At the foot of each tail panel an aircraft has a fairing in two pieces, and this is the rear one: it closes the round boom pod and completes the fixed foot of the panel. From the seam, on the pod's axis, the front piece presents a 66 mm pod with a 60.3 mm bore and a panel section 33 mm thick; that section runs 205 mm aft to a thin trailing edge and up to 185 mm from the axis. There the end of the fixed panel lies 0.15 mm above it for the first 77 mm, and a moving rudder passes 2 mm above the rest. It carries only about 25 N of air load, in rain and rotor wash, must weigh little so far aft, and is needed 120 times a year.

Weight this far aft has to be balanced in the nose, so I want a thin shell, and its mix of round pod and flat panel would need an awkward mould. Printing in PA12 gives both in one piece, and paint seals it.

The panel part has 1.5 mm walls and a 2 mm closing wall under the fixed panel and the rudder. Its last 30 mm are solid, as the section is too thin there to hollow out. The pod runs 250 mm aft to a rounded end, with most of its wall at 1.4 mm. Both hollows open at the seam, so loose powder comes out.

To line up with the front piece, a ring 60 mm across and 2 mm thick reaches 15 mm into its bore. It centres the pod while the glue sets, and adds bond area that the thin edges alone wouldn't give.

The part in FreeCAD (millimetres):

```python
"""Tail root end. X runs aft from the panel's leading edge, with the seam at X = 255; Y runs up the panel from the pod's axis, and Z through its thickness."""

import FreeCAD as App
import Part
from FreeCAD import Vector
from math import atan, cos, degrees, pi, radians, sin, tan

BOND = 0.15
EDGE = 0.6
TAIL_SKIN = 1
TUBE = 60
TAIL_CHORD = 460
TAIL_NOSE = 130
TAIL_HALF = 23
TAIL_FROM = 185
POD_D = 66
POD_XS = (-114, 255, 505)
POD_WALL = 1.4


def root_of(function, low, high):
    """Where a function that changes sign between low and high is zero."""
    rising = function(low) < 0
    for _ in range(30):
        middle = (low + high) / 2
        low, high = (middle, high) if (function(middle) < 0) == rising else (low, middle)
    return low


def along_x(d, x0, x1, y=0.0, z=0.0):
    return Part.makeCylinder(d / 2, abs(x1 - x0), Vector(min(x0, x1), y, z), Vector(1, 0, 0))


TAIL_TURN = root_of(lambda a: -cos(a) * (TAIL_CHORD - TAIL_NOSE) / TAIL_NOSE + sin(a) * EDGE / TAIL_HALF - 1, pi / 2, pi)
TAIL_WEDGE = degrees(atan(-TAIL_HALF / TAIL_NOSE / tan(TAIL_TURN)))


def tail_flank(x, out):
    return EDGE + (TAIL_CHORD - x) * tan(radians(TAIL_WEDGE)) + out / cos(radians(TAIL_WEDGE))


def tail_body(out, y0, y1, start, end=TAIL_CHORD):
    """The panel's straight flanks from X = start to X = end, grown by out."""
    z0, z1 = tail_flank(start, out), tail_flank(end, out)
    points = [Vector(start, y0, -z0), Vector(end, y0, -z1), Vector(end, y0, z1), Vector(start, y0, z0)]
    face = Part.Face(Part.makePolygon(points + points[:1]))
    return face.extrude(Vector(0, y1 - y0, 0))


def pod(d, start, end):
    rod = along_x(d, start, end)
    return rod.makeFillet(d / 2 - 4, [e for e in rod.Edges if abs(e.CenterOfMass.x - end) < 1e-4])


def tail_root(x0):
    """The pod round the boom's end with the panel's stub, aft of X = x0."""
    x1 = POD_XS[2]
    root = tail_body(TAIL_SKIN, 0, TAIL_FROM, x0)
    root = root.cut(tail_body(TAIL_SKIN - 1.5, -1, TAIL_FROM - 2, x0 - 1, TAIL_CHORD - 30))
    root = root.fuse(pod(POD_D, x0, x1)).removeSplitter()
    root = root.cut(pod(TUBE + 2 * BOND, x0 - 1, x1 - 3))
    return root.cut(along_x(POD_D - 2 * POD_WALL, POD_XS[1] + 8, x1 - POD_D / 2))


x = POD_XS[1]
end = tail_root(x + 0.1)
end = end.multiFuse([along_x(TUBE, x - 15, x + 1), along_x(TUBE + 2, x + 0.1, x + 6)]).removeSplitter()
end = end.cut(along_x(TUBE - 4, x - 15, x + 6))

result = end.removeSplitter()
Part.show(result)
```
